A shoulder exoskeleton has a pivot behind the right shoulder blade. It needs a cover that keeps clothing and dust out and looks tidy from behind. Datum: the pivot's axis; x outward, y up, z rearward from the frame wing's front face, in mm.

- It rides on a metal link that reaches 24.6 round the axis. The link's arm runs outward to a hinge block at x = 70.5, with a flat underside at y = −39.7 from x = 45 on and a flat top at y = −1 from x = 64 on.
- That underside has two M3 threads, at x = 50 and 63, z = 31.2.
- Under the link a hub of radius 28 fills z = 23 to 27. Link and cover turn 100° over it.
- Screw heads on the link reach z = 40.7, out to radius 23.9.
- Stay behind z = 23, and leave everything beyond x = 70.5 to the next hinge.
- Loads are knocks and leaning against walls.
- 300 a year.

The cover only has to enclose and take knocks, so it is a thin shell in tough PC-ABS. It is injection moulded, parted at its rim, with 1.5 mm walls and 1.5° of draft.

The plan is a teardrop: a head of radius 33, centred 1 mm outward of the pivot, narrowing towards the arm. Inside, the head leaves at least 2.4 mm round the turning hub. The rim lies at z = 24, so it overlaps the hub's edge by 3 mm and hides the gap. The domed back rises to z = 47, over the screw heads, and carries a smaller teardrop raised by 1 mm.

The outer end is cut off open at x = 69.5, clear of the next hinge.

The cover shields the pivot but does not keep dust out by itself. The open end leaves a slot 3 to 5 mm high over the hinge block, whose rear edge lies at z = 38, and beside the arm gaps of up to 8 mm open towards the frame. Closing these would not be enough, since the cover turns over the hub and needs its running gap there. The dust is therefore stopped at the bearing: the pivot's designer is asked for the crossed roller bearing, 20 x 36 x 8 mm, with a seal on both sides. It is sold sealed in the same size, so the link, the hub and this cover keep their shapes.

Both screws enter from below, where the wall lies about 0.1 mm off the link's flat underside. Drawn up flat, the wall tips the cover by its 1.5° of draft: across the head the rim rises about 1.9 mm, and 1.1 mm of its overlap with the hub is left there, which still hides the gap. The visible back stays free of screws. Their 3.4 mm holes run across the mould's draw, so they are drilled in a jig and the mould needs no slide.

The model, in CadQuery:

```python
"""Joint cover right."""

import math
import cadquery as cq

DROP = [(1, 0, 33), (45, 58.5, 100), (110, -33.5, 8), (110, -6.5, 8), (72, 36.5, -35)]  # the teardrop cover
DROP_WALL, DROP_RIM_Z, DROP_END_X, DROP_ROUND, DROP_DRAFT = 1.5, 24, 69.5, 4.5, 1.5
DROP_CROWN, DROP_CROWN_R, DROP_CROWN_Y = [(-40, 43.5), (8, 47), (125, 33)], 260, -12
DROP_BADGE, BADGE_H, BADGE_FLANK = [(0, 1, 24), (42, 0, 7)], 1, 50  # the raised teardrop on its head
DROP_SCREWS = (50, 63)
DROP_SCREW_Z = 31.2
CLEAR = {3: 3.4, 4: 4.5, 5: 5.5}
FAR = 400


def sin(angle):
    return math.sin(math.radians(angle))


def cos(angle):
    return math.cos(math.radians(angle))


def tan(angle):
    return math.tan(math.radians(angle))


def polar(radius, angle, centre=(0, 0)):
    return (centre[0] + radius * cos(angle), centre[1] + radius * sin(angle))


def bearing_of(start, end):
    return math.degrees(math.atan2(end[1] - start[1], end[0] - start[0]))


def belt(circles, inset, height):
    """The outline, at a height, of a belt that runs anticlockwise round circles (x, y, r); r < 0 is a hollow."""
    circles = [(x, y, r - inset) for x, y, r in circles]
    pairs = list(zip(circles, circles[1:] + circles[:1]))
    ways = [bearing_of(a, b) - math.degrees(math.asin((b[2] - a[2]) / math.dist(a[:2], b[:2]))) for a, b in pairs]
    outline = cq.Workplane("XY", origin=(0, 0, height)).moveTo(*polar(circles[0][2], ways[0] - 90, circles[0]))
    for k, (a, b) in enumerate(pairs):
        way, onward = ways[k], ways[(k + 1) % len(ways)]
        sweep = (onward - way) % 360 - (360 if b[2] < 0 else 0)
        start, middle, end = (polar(b[2], way - 90 + sweep * t, b) for t in (0, 0.5, 1))
        outline = outline.lineTo(*start).threePointArc(middle, end)
    return outline.close()


def crown(rise):
    """The solid under the crown's arc, turned 150 degrees round an axis along X."""
    axis_z = DROP_CROWN[1][1] - DROP_CROWN_R
    start, middle, end = [(x, z + rise - axis_z) for x, z in DROP_CROWN]
    return (
        cq.Workplane("XZ", origin=(0, DROP_CROWN_Y, axis_z))
        .moveTo(*start)
        .threePointArc(middle, end)
        .lineTo(end[0], 0)
        .lineTo(start[0], 0)
        .close()
        .revolve(150, (0, 0), (1, 0))
        .rotate((0, DROP_CROWN_Y, axis_z), (1, DROP_CROWN_Y, axis_z), -75)
    )


def drop_body(inset):
    """The joint cover as one solid that runs on past its rim and its open end, less inset all round."""
    foot = DROP_CROWN[1][1] - 5
    badge = (
        belt(DROP_BADGE, inset - 3 * tan(BADGE_FLANK), foot - inset / 2)
        .extrude(7 + inset / 2, taper=BADGE_FLANK)
        .intersect(crown(BADGE_H - inset))
        .cut(crown(-1 - inset))
    )
    return (
        belt(DROP, inset - 2 * tan(DROP_DRAFT), DROP_RIM_Z - 2)
        .extrude(28, taper=DROP_DRAFT)
        .intersect(crown(-inset))
        .faces(">Z")
        .edges()
        .fillet(DROP_ROUND - inset)
        .union(badge)
    )


def joint_cover_moulding():
    room = (
        cq.Workplane("XZ")
        .polyline([
            (-FAR, DROP_RIM_Z),
            (DROP_END_X, DROP_RIM_Z),
            (DROP_END_X - 30 * tan(DROP_DRAFT), DROP_RIM_Z + 30),
            (-FAR, DROP_RIM_Z + 30),
        ])
        .close()
        .extrude(FAR, both=True)
    )
    return drop_body(0).cut(drop_body(DROP_WALL)).intersect(room)


DROP_LOW_Y = DROP[1][1] - DROP[1][2] + (DROP_SCREW_Z - 3 - DROP_RIM_Z) * tan(DROP_DRAFT)  # under the screws' heads

screw_holes = (
    cq.Workplane("XZ", origin=(0, DROP_LOW_Y + 3, DROP_SCREW_Z))
    .pushPoints([(at, 0) for at in DROP_SCREWS])
    .circle(CLEAR[3] / 2)
    .extrude(4)
)

result = joint_cover_moulding().cut(screw_holes)
```
